The rear half of a toy robot's trunk closes on the front half at a flat seam; we need 200,000 a year. Measured from the trunk's middle (x), the seam (y, backward) and the floor (z), the front offers six 5 mm screw posts ending at y 1.2, at x ±17.5, z 208, x ±33, z 184 and x ±15, z 156.5; half of three flanged swivel stubs with 1.5 mm O-rings lies here, the neck's 16 mm across at z 218.5, with lugs to be stopped at 45° each way, the shoulders' 10 mm at x ±42.1, z 202.5, tilted up 8°; and the pelvis's 38 mm wide neck reaches y 9 at z 148, and the flange above it, by which the legs hang on this part's floor, y 14.5 at z 149.5 to 151.3. It carries a 45 × 35 mm board at y 10 with holes at x ±19, z 184, a slide switch and Micro-B socket at z 172.6, x −8 and 8, and a 28 mm speaker, and bears a 90 N pull on head, arm or leg.

A deep shell with this many seats, at this volume, is an injection moulding. I use ABS with walls of 1.5 to 1.8 mm, which is tough enough for a toy and takes screws well.

All three swivels are split by the seam, so their stubs are laid in and trapped by their flanges; a pull on the head or an arm then bears on solid wall, not on a snap. The pelvis's flange lies on the floor behind its opening, so a pull on a leg does too. Behind each flange a rib squeezes the O-ring from 1.5 to 1.2 mm for friction. Slanted blocks beside the neck meet its lugs.

Six tubes, 7.4 mm across, take the front's posts in sockets 0.9 mm deep, so the posts locate the halves and the screws only clamp. Their roots are rounded 0.5 mm.

The switch and socket look out through a flat, sunken panel. The speaker sits in a ring behind 19 holes of 1.6 mm, with a screw post on each side. The pelvis opening's edges lean 3°, because the mould's two halves shut on each other there.

CAD program (FreeCAD, mm):

```python
"""Torso back.

The shell is an outside less a room: what is cut from the room stays as plastic, and what is added to it is hollow.
"""

import FreeCAD as App
import Part
from FreeCAD import Vector
from math import cos, hypot, pi, radians, sin, tan

WALL = 1.5
RIB = 1.2
DRAFT = 1
RIB_DRAFT = 0.7
PIN_DRAFT = 0.6
SHUT_DRAFT = 3  # of a deep opening's edges, along which cavity and core shut on each other
CORNER_R, ROOT_R = 0.7, 0.5  # inside corners between walls, and the roots of ribs and bosses
PILOT_D = 1.9
CLEAR_D = 2.6
POST_D, WELL_D, WELL_BORE, WELL_FLOOR, SPIGOT = 5, 7.4, 5, 1.4, 1.2
SQUEEZED = 1.2
FAR = 300
PELVIS_X = 19
PELVIS_NECK = 9
BACK_DEPTH = 0.88  # the depths in the rows and the crown below are the front's, and the back has this share of them
TORSO_BOTTOM, BAND_TOP, BAND_X, BAND_DEPTH = 147.8, 155, 28, 17
CHEST_ROWS = [  # depth; then x and z of the top corner, the shoulder, the armpit and the lower edge; the radius at the armpit
    (-4, 34.9, 223.6, 40.3, 218.1, 44.6, 187.5, 30.2, 162, 4), (9.5, 34.2, 223.3, 39.5, 217.6, 43.8, 187.8, 29.7, 164, 8),
    (13, 33.2, 223.2, 38, 217, 41.6, 188, 28.6, 166.6, 12), (19, 29.5, 223, 33.3, 215.7, 33.4, 188.3, 23.8, 172.4, 19),
    (25, 24, 222.8, 27, 214.3, 23.1, 188.6, 17, 178, 23), (29, 19.5, 222.6, 22, 213.3, 15.6, 188.8, 11.5, 182.5, 22)]
CROWN_AXIS, CROWN_WALL = 70, 1.8
CROWN = [(22.5, 158), (26.2, 176), (27.5, 190), (26, 203), (22.6, 212), (18.2, 218), (12.8, 222), (4, 225.4)]  # depth, z
BELLY_ROWS = [(150, 21.8, 19, 13), (154, 23.6, 21.4, 14.5), (161, 27, 24, 16), (170, 29, 25.5, 16.5), (185, 30, 25.8, 15)]  # z, half width, depth, half width of the front
DECK_Z = 218.5
DECK_X = 19.5
POD_X, POD_R, POD_Z = 27.4, 5.2, 217
POD_ROWS = [(-4, 229.4), (3, 228.9), (9, 227.4), (14, 225.2), (19, 222.4)]  # depth, top
TORSO_SCREWS = [(s * x, z) for x, z in ((17.5, 208), (33, 184), (15, 156.5)) for s in (1, -1)]
MAIN_Y = 10
MAIN_SCREWS = [(19, 184), (-19, 184)]
PORT_Z, PORT_FLOOR, SWITCH_X, USB_X = 172.6, 14.8, -8, 8
SPEAKER_D, SPEAKER_Z, SPEAKER_SEAT, SPEAKER_RIM, SPEAKER_SCREW = 28, 194.5, 17.5, 2, 16.7
NECK_R = 8
SHOULDER_R = 5
SWIVEL_FLANGE, SWIVEL_RING, SWIVEL_END = -3.3, -4.5, -6.5
NECK_TURN, LUG_W, LUG_REACH = 45, 3, 13.3  # the neck's two lugs, by their half width
SHOULDER_AT = (42.1, 0, 202.5)
SHOULDER_TILT = 8


def spot(axis, a, b, h):
    """The point at (a, b) across an axis and at h along it."""
    return Vector(*{"Y": (a, h, b), "Z": (a, b, h)}[axis])


def sign(v):
    return 1 if v > 0 else -1


def both_sides(half):
    """An outline that is symmetric about a = 0, from its half."""
    return [*half, *((-p[0], *p[1:]) for p in half[::-1] if p[0])]


def rect(a0, b0, a1, b1, r=0):
    return [(a0, b0, r), (a1, b0, r), (a1, b1, r), (a0, b1, r)]


def normals(points):
    """The inward normal of each edge of an outline."""
    edges = list(zip(points, points[1:] + points[:1]))
    turn = sign(sum(p[0] * q[1] - q[0] * p[1] for p, q in edges))
    return [(turn * (p[1] - q[1]) / (n := hypot(q[0] - p[0], q[1] - p[1])), turn * (q[0] - p[0]) / n) for p, q in edges]


def inset(points, by):
    """An outline of corners (a, b, radius) with its edges moved inward: all alike, or each by its own amount."""
    by, ns, out = by if isinstance(by, list) else [by] * len(points), normals(points), []
    for k, p in enumerate(points):
        (a0, b0), (a1, b1), d0, d1 = ns[k - 1], ns[k], by[k - 1], by[k]
        cross, q = a0 * b1 - a1 * b0, points[(k + 1) % len(points)]
        if abs(cross) < 0.25:
            d0 = d1 = (d0 + d1) / 2
            da, db = (d0 * (a0 + a1) / (1 + a0 * a1 + b0 * b1), d0 * (b0 + b1) / (1 + a0 * a1 + b0 * b1))
        else:
            da, db = (d0 * b1 - d1 * b0) / cross, (a0 * d1 - a1 * d0) / cross
        convex = sign((q[0] - p[0]) * a0 + (q[1] - p[1]) * b0)
        r = p[2] if len(p) > 2 else 0
        out.append((p[0] + da, p[1] + db, r and max(r - convex * min(d0, d1), 0.3)))
    return out


def outline(axis, points, h):
    """The closed wire through corners (a, b, radius), at h along the axis."""
    at, corners = [spot(axis, p[0], p[1], h) for p in points], []
    radii = [p[2] if len(p) > 2 else 0 for p in points]
    for k, p in enumerate(at):
        back, on = at[k - 1] - p, at[(k + 1) % len(at)] - p
        if not radii[k]:
            corners.append((p, None, p))
            continue
        half = back.getAngle(on) / 2
        reach = min(radii[k] / tan(half), back.Length * (0.49 if radii[k - 1] else 0.95), on.Length * (0.49 if radii[(k + 1) % len(at)] else 0.95))
        back.normalize()
        on.normalize()
        middle = (back + on).normalize() * (reach * tan(half) * (1 / sin(half) - 1))
        corners.append((p + back * reach, p + middle, p + on * reach))
    edges = []
    for (start, middle, end), following in zip(corners, corners[1:] + corners[:1]):
        if middle is not None:
            edges.append(Part.Arc(start, middle, end).toShape())
        edges.append(Part.makeLine(end, following[0]))
    return Part.Wire(edges)


def prism(axis, points, base, tip, wall=0, past=0, draft=DRAFT, edge=0):
    """An outline drawn from base to tip, narrowing by the draft, with the tip's edge rounded. It runs on past its base; wall gives the room inside it."""
    way, slope = sign(tip - base), tan(radians(draft))
    tip -= way * wall
    solid = Part.makeLoft([outline(axis, inset(points, wall + slope * way * (h - base)), h) for h in (base - way * past, tip)], True, True)
    if edge:
        end = max(solid.Faces, key=lambda face: face.CenterOfMass.dot(spot(axis, 0, 0, way)))
        solid = solid.makeFillet(edge, end.Edges)
    return solid


def turned(axis, at, profile):
    """A profile of (radius, h, corner radius) turned about an axis."""
    x, z = spot(axis, 0.8, 0.6, 0), spot(axis, 0, 0, 1)
    place = App.Placement(spot(axis, *at, 0), App.Rotation(x, z.cross(x), z, "ZXY"))
    solid = Part.Face(outline("Y", profile, 0)).revolve(Vector(0, 0, 0), Vector(0, 0, 1), 360)
    return solid.transformed(place.toMatrix())


def rod(axis, at, d, base, tip, draft=0):
    """A round rod, d across at its base; a draft narrows it toward its tip, a negative one widens it."""
    return turned(axis, at, [(0, base), (d / 2, base), (d / 2 - abs(tip - base) * tan(radians(draft)), tip), (0, tip)])


def between(rows, t):
    """The row at t (0 to 1) on smooth curves that pass through the rows and never overshoot them."""
    steps = [hypot(b[0] - a[0], max(abs(v - u) for u, v in zip(a[1:], b[1:]))) for a, b in zip(rows, rows[1:])]
    rates = [[(v - u) / h for u, v in zip(a, b)] for a, b, h in zip(rows, rows[1:], steps)]
    slopes = [rates[0], *([2 * p * q / (p + q) if p * q > 0 else 0 for p, q in zip(a, b)] for a, b in zip(rates, rates[1:])), rates[-1]]
    s, k = t * sum(steps), 0
    while k < len(steps) - 1 and s > steps[k]:
        s, k = s - steps[k], k + 1
    t, h = s / steps[k], steps[k]
    return [(1 + 2 * t) * (1 - t) ** 2 * a + t * (1 - t) ** 2 * h * p + t * t * (3 - 2 * t) * b + t * t * (t - 1) * h * q
            for a, b, p, q in zip(rows[k], rows[k + 1], slopes[k], slopes[k + 1])]


def station(rows, h):
    """The t at which the rows pass h."""
    low, high = 0, 1
    for _ in range(30):
        t = (low + high) / 2
        low, high = (t, high) if (between(rows, t)[0] - h) * (rows[-1][0] - rows[0][0]) < 0 else (low, t)
    return t


def sculpt(axis, rows, section, wall=0, count=12):
    """A smooth loft through the outlines that section makes of the rows; wall gives the room inside it."""
    way, wires = sign(rows[-1][0] - rows[0][0]), []
    first, last = (station(rows, rows[0][0] + way * wall), station(rows, rows[-1][0] - way * wall)) if wall > 0 else (0, 1)
    for k in range(count):
        t = first + (last - first) * k / (count - 1)
        row, below, above = (between(rows, t + step) for step in (0, -0.01, 0.01))
        points, a, b = section(*row), section(*below), section(*above)
        moves = [(q[0] - p[0], q[1] - p[1]) for p, q in zip(a, b)]
        slopes = [((m[0] + n[0]) * u + (m[1] + n[1]) * v) / 2 / (above[0] - below[0]) for m, n, (u, v) in zip(moves, moves[1:] + moves[:1], normals(points))]
        wires.append(outline(axis, inset(points, [wall * min(hypot(1, s), 2.2) for s in slopes]), row[0]))
    return Part.makeLoft(wires, True, False, False, 8)


def half_section(points, past):
    """A half outline that begins and ends on the seam, carried on past the seam."""
    ends = [(-past, p[1] - (q[1] - p[1]) / q[0] * past) for p, q in ((points[0], points[1]), (points[-1], points[-2]))]
    return [ends[0], *points[1:-1], ends[1]]


def swapped(points):
    return [(p[1], p[0], *p[2:]) for p in points]


def cut(shape, tool, blend=0):
    """blend rounds the edges along which the cut meets what was there."""
    piece = shape.cut(tool)
    if blend:
        old, box, met = Part.Compound(shape.Edges + tool.Edges), tool.BoundBox, []
        for edge in piece.Edges:
            middle = edge.valueAt((edge.FirstParameter + edge.LastParameter) / 2)
            if box.isInside(middle) and Part.Vertex(middle).distToShape(old)[0] > 0.001:
                met.append(edge)
        piece = piece.makeFillet(blend, met)
    return piece


def post(room, at, seat, depth):
    """A screw post that ends at the seat, cored to depth."""
    room = cut(room, rod("Y", at, POST_D, seat, seat + 40, -PIN_DRAFT))
    core = turned("Y", at, [(0, seat - 0.2), (PILOT_D / 2 + 0.45, seat - 0.2), (PILOT_D / 2, seat + 0.4), (PILOT_D / 2 - depth * tan(radians(PIN_DRAFT)), seat + depth), (0, seat + depth)])
    return room.fuse(core).removeSplitter()


def well(room, at, seat, socket=SPIGOT - 0.3, root=0):
    """The tube of a screw well, with a socket for the post that ends at the seat."""
    mouth = seat - socket
    room = cut(room, rod("Y", at, WELL_D, mouth, mouth + 40, -PIN_DRAFT), blend=root)
    room = room.fuse(turned("Y", at, [(0, mouth - 0.2), (POST_D / 2 + 0.3, mouth - 0.2), (POST_D / 2 + 0.08, seat), (0, seat)]))
    return room.fuse(rod("Y", at, CLEAR_D, seat - 0.5, seat + WELL_FLOOR + 0.5)).removeSplitter()


def well_bore(at, seat):
    """What a screw well takes from the outside."""
    return rod("Y", at, WELL_BORE, seat + WELL_FLOOR, seat + 40, -PIN_DRAFT)


def blade(axis, points, top, draft=RIB_DRAFT):
    """A rib whose free edge is at top, thickening toward the wall."""
    return prism(axis, points, top, top + 32, draft=-draft)


def deep_notch(axis, points, seam, depth):
    """An opening that is as wide at its floor as the usual draft would leave it, and leans out from there for the steel to shut on."""
    flare = abs(depth) * (tan(radians(SHUT_DRAFT)) - tan(radians(DRAFT)))
    return prism(axis, inset(points, -flare), seam, seam + depth, past=2.5, draft=SHUT_DRAFT)


def swivel_seat(room, r, place):
    """In a room whose seam is the place's y = 0: the bore, and the rib that squeezes the ring."""
    rib = blade("Y", rect(-r - 4.2, SWIVEL_END + 0.2, r + 4.2, SWIVEL_FLANGE - 0.45), 0.05)
    bore = turned("Z", (0, 0), [(0, 2), (r + 0.1, 2), (r + 0.1, -2.5), (r - 1 + SQUEEZED, -2.5), (r - 1 + SQUEEZED, SWIVEL_RING - 0.85),
                                (r - 0.9, SWIVEL_RING - 0.9), (r - 0.9, SWIVEL_END - 1), (0, SWIVEL_END - 1)])
    room = room.cut(rib.transformed(place.toMatrix()))
    return room.fuse(bore.transformed(place.toMatrix())).removeSplitter()


def crown(wall=0):
    """The barrel that rounds the back."""
    points = [(CROWN_AXIS + BACK_DEPTH * d, z) for d, z in CROWN]
    points = [p[:2] for p in inset([(0, CROWN[0][1]), *points, (0, CROWN[-1][1])], wall)[1:-1]]
    at = [Vector(0, -CROWN_AXIS - r, z) for r, z in points]
    curve = Part.BSplineCurve()
    curve.interpolate(at)
    ends = Part.makePolygon([at[-1], Vector(0, -CROWN_AXIS, at[-1].z), Vector(0, -CROWN_AXIS, at[0].z), at[0]])
    profile = Part.Face(Part.Wire([curve.toShape(), *ends.Edges]))
    return profile.revolve(Vector(0, -CROWN_AXIS, 0), Vector(0, 0, 1), 360)


def torso_skin(wall=0):
    def chest(y, *c):
        return both_sides([(c[0], c[1], 4), (c[2], c[3], 5), (c[4], c[5], c[8]), (c[6], c[7], 3)])

    def belly(z, w, depth, flat):
        depth *= k
        half = [(0, -w), (7, 0.3 - w, 9), (depth - 2.3, -flat, 3), (depth + 0.4, 0, 70), (depth - 2.3, flat, 3), (7, w - 0.3, 9), (0, w)]
        return swapped(half_section(half, 4.5))

    def pod(y, top):
        slim = y * tan(radians(DRAFT))
        return rect(POD_X - POD_R - 0.2 + slim, POD_Z - POD_R - 0.2 + slim, POD_X + POD_R + 0.2 - slim, top, POD_R - 0.5)

    k = BACK_DEPTH
    band = prism("Y", rect(-BAND_X, TORSO_BOTTOM, BAND_X, BAND_TOP, wall + 1 if wall else 1.8), 0, k * 30, wall, past=3.3, draft=RIB_DRAFT)
    band = band.common(prism("Z", rect(-BAND_X - 0.6, -BAND_DEPTH, BAND_X + 0.6, BAND_DEPTH, 4.5), 140, 160, wall, draft=0))
    if wall:  # the band is rounded inside the back
        back = max(band.Faces, key=lambda face: face.CenterOfMass.y)
        band = band.makeFillet(CORNER_R, [edge for edge in back.Edges if edge.Length > BAND_X])

    pods = sculpt("Y", [(k * d, top) for d, top in POD_ROWS], pod, wall, 7)
    if not wall:
        pods = pods.fuse(turned("Y", (POD_X, POD_Z), [(0, k * 18), (POD_R - 0.7, k * 18), (POD_R - 0.8, k * 20, 0.6), (3.5, k * 20.2), (3.1, k * 21, 0.5), (1.9, k * 21.2), (1.6, k * 22, 0.6), (0, k * 22)])).removeSplitter()

    waist = sculpt("Z", BELLY_ROWS, belly, wall, 9)

    skin = sculpt("Y", [(k * r[0], *r[1:]) for r in CHEST_ROWS], chest, wall, 22)
    skin = skin.common(crown(wall and CROWN_WALL))
    skin = skin.fuse(waist).removeSplitter()
    skin = skin.fuse(band).removeSplitter()
    skin = skin.cut(prism("Y", inset(both_sides([(DECK_X - 0.3, DECK_Z, 1.5), (DECK_X + 7.5, DECK_Z + 16)]), -wall), 0, k * 32, past=6, draft=-RIB_DRAFT))
    return skin.fuse([pods, pods.mirror(Vector(0, 0, 0), Vector(1, 0, 0))]).removeSplitter()


def shoulder_place(s):
    """The left (1) or right (-1) shoulder on the torso's side, x along its axis."""
    return App.Placement(Vector(s * SHOULDER_AT[0], *SHOULDER_AT[1:]), App.Rotation(Vector(0, 1, 0), -s * SHOULDER_TILT))


def torso_room():
    """The hollow, the three swivels and the pelvis's slot."""
    room = Part.makeBox(2 * FAR, FAR, 2 * FAR, Vector(-FAR, -FAR, -FAR))  # all that lies on the other side of the seam
    room = room.fuse(torso_skin(WALL)).removeSplitter()
    room = swivel_seat(room, NECK_R, App.Placement(Vector(0, 0, DECK_Z), App.Rotation()))
    turn = App.Rotation(Vector(0, 0, 1), NECK_TURN)
    (x0, y0, _), (x1, y1, _) = (turn.multVec(Vector(reach, LUG_W + 0.05, 0)) for reach in (NECK_R + 1.9, LUG_REACH))
    for s in (1, -1):
        stop = [(s * x, y) for x, y in ((x0, y0), (x1, y1), (x1 + 0.2, y1 + 14), (x0 - 0.2, y1 + 14))]  # a neck lug's flank meets its slanted end
        room = room.cut(prism("Z", stop, DECK_Z + SWIVEL_FLANGE - 1, DECK_Z - 0.5, draft=0))
        room = swivel_seat(room, SHOULDER_R, shoulder_place(s) * App.Placement(Vector(0, 0, 0), App.Rotation(Vector(0, 1, 0), s * 90)))
    notch = deep_notch("Y", rect(-PELVIS_X - 0.3, TORSO_BOTTOM - 2, PELVIS_X + 0.3, TORSO_BOTTOM + 2.4), 0, PELVIS_NECK + 0.1)
    return room.fuse(notch).removeSplitter()


PORT = rect(-16, PORT_Z - 5.2, 16, PORT_Z + 5.2, 2.5)  # the sunken panel of the slide switch and the USB Micro-B socket


def torso_back():
    outside = torso_skin()
    outside = outside.cut([prism("Y", inset(PORT, -0.8), 30, PORT_FLOOR, draft=3, edge=CORNER_R), *(well_bore(at, SPIGOT) for at in TORSO_SCREWS)])
    outside = outside.cut([prism("Y", rect(SWITCH_X - 4.8, PORT_Z - 2.7, SWITCH_X + 4.8, PORT_Z + 2.7, 0.3), 12, 20, draft=0),
                           prism("Y", rect(USB_X - 5, PORT_Z - 2.7, USB_X + 5, PORT_Z + 2.7, 0.5), 12, 20, draft=0)])
    outside = outside.cut([rod("Y", (r * cos(2 * pi * k / n), SPEAKER_Z + r * sin(2 * pi * k / n)), 1.6, 20, 28) for r, n in ((0, 1), (4.5, 6), (9, 12)) for k in range(n)])

    room = torso_room()
    r, top = SPEAKER_D / 2 + 0.1, SPEAKER_SEAT - SPEAKER_RIM
    room = cut(room, turned("Y", (0, SPEAKER_Z), [(r + 0.3, top + 0.3), (r + RIB, top + 0.3), (r + RIB + 0.2, 30), (r - 1.2, 30), (r - 1, SPEAKER_SEAT), (r, SPEAKER_SEAT), (r, top + 0.6)]), blend=ROOT_R)
    room = cut(room, prism("Y", inset(PORT, -WALL), PORT_FLOOR - WALL, 30, draft=-3))
    for s in (1, -1):
        room = post(room, (s * SPEAKER_SCREW, SPEAKER_Z), top, 5.8)
    for at in TORSO_SCREWS:
        room = well(room, at, SPIGOT, root=ROOT_R)
    for at in MAIN_SCREWS:
        room = post(room, at, MAIN_Y, 10)
    return outside.cut(room)


result = torso_back()
Part.show(result)
```
